A dome camera on the rover's forearm watches the gripper. Its axis has to lean 21 degrees forward from square to the arm. Design its mount.

Datum: the point on the tube's flat top, 75 mm wide, below the middle of the camera's base. M4 screws go down into the arm at 27 mm to each side, 22 mm behind and 18 mm ahead.

The camera weighs 0.42 kg. Its base is 92 mm across, and from 11 mm above the base's underside a body of 51 mm radius turns, which widens to 54 mm at 62 mm. Below the base is a spigot, 34.4 wide, 24 long and 18 deep, with an M4 thread in each side, 12 mm down. Its lead arrives from behind, 14 mm above the tube.

From 47 mm ahead the front half of the arm rolls, and its corners sweep 18 mm above the tube's top. A junction box stands 79 mm behind. Rain must stay out. Three a year.

A hollow wedge with a slanted top is awkward to mill and simple to print, so it is PA12 from the powder printer.

The rolling front half sets the height. With the base's middle 39 mm up, the camera body's lowest front edge is at 39 + 11 cos 21° − 51 sin 21° = 31 mm, 13 above the sweep. The wedge itself ends 44 mm ahead of the datum, short of the rolling part.

The top is 6 mm thick, with a 35 x 24.6 mm window for the spigot. Side walls of 3.5 mm stand close to the spigot and have a hole each, so two M4 screws hold the camera from outside. The inside is open below, for the lead, which enters through a 9 mm hole for a rubber bush in the rear wall.

Feet 5 mm thick reach out to the tube's full width and take the four screws. The wedge is bedded on the tube in sealant. That alone doesn't keep the rain out: water would creep under the camera's base into the window, and past the two side screws in their 4.5 mm holes. So the base is bedded on the slanted top in sealant as well, all round the window, where the top is at least 3.5 mm wide, and the heads of those two screws are set in it. To take the camera off, the sealant has to be cut, and it is laid anew when the camera goes back.

The model, in OpenSCAD:

```openscad
// Camera wedge. y is up from the tube's top and z runs forward along the arm; the brief's datum lies at x = 0, y = 0, z = 274.

$fn = 96;
eps = 0.01;

CLEAR_M4 = 4.5;

ROLL_SCREW_XS = [-27, 27];
ROLL_SCREW_ZS = [252, 292];
CAMERA_LEAD_Y = 14;
WEDGE_ZS = [226, 322];
WEDGE_TILT = 21;
WEDGE_UP = 39;
WEDGE_MID = (WEDGE_ZS[0] + WEDGE_ZS[1]) / 2;
DOME_SPIGOT = [17.2, 12, 18];
DOME_SCREW_Z = -12;

back = WEDGE_ZS[0];
front = WEDGE_ZS[1] - 4;

function rise(z) = WEDGE_UP - (z - WEDGE_MID) * tan(WEDGE_TILT);

// Extrudes an outline of (y, z) points across x, centred on x = 0.
module prism(points, width) {
    rotate([90, 0, 90])
        linear_extrude(width, center = true)
            polygon(points);
}

// the dome looks along its -y
module dome_base() {
    translate([0, WEDGE_UP, WEDGE_MID])
        rotate([WEDGE_TILT - 90, 0, 0])
            children();
}

// y is up from the tube's top
module camera_wedge() {
    difference() {
        union() {
            difference() {
                prism([
                    [0, back],
                    [0, front],
                    [rise(front), front],
                    [rise(back + 4), back + 4],
                    [rise(back + 4) - 2, back]
                ], 42);
                prism([
                    [-eps, back + 4],
                    [-eps, front - 12],
                    [rise(front - 12) - 6.4, front - 12],
                    [rise(back + 4) - 6.4, back + 4]
                ], 35);
            }
            for (x = [-37.5, 20])
                translate([x, 0, back])
                    cube([17.5, 5, front - back]);
        }

        for (x = ROLL_SCREW_XS, z = ROLL_SCREW_ZS)
            translate([x, -eps, z])
                rotate([-90, 0, 0])
                    cylinder(d = CLEAR_M4, h = 5 + 2 * eps);

        translate([0, CAMERA_LEAD_Y, back - eps])
            cylinder(d = 9, h = 5 + eps);

        dome_base() {
            // the camera's base is bedded in sealant round this window
            translate([-17.5, -(DOME_SPIGOT[1] + 0.3), -8])
                cube([35, 2 * (DOME_SPIGOT[1] + 0.3), 9]);
            translate([0, 0, DOME_SCREW_Z])
                rotate([0, 90, 0])
                    cylinder(d = CLEAR_M4, h = 42 + 2 * eps, center = true);
        }
    }
}

camera_wedge();
```
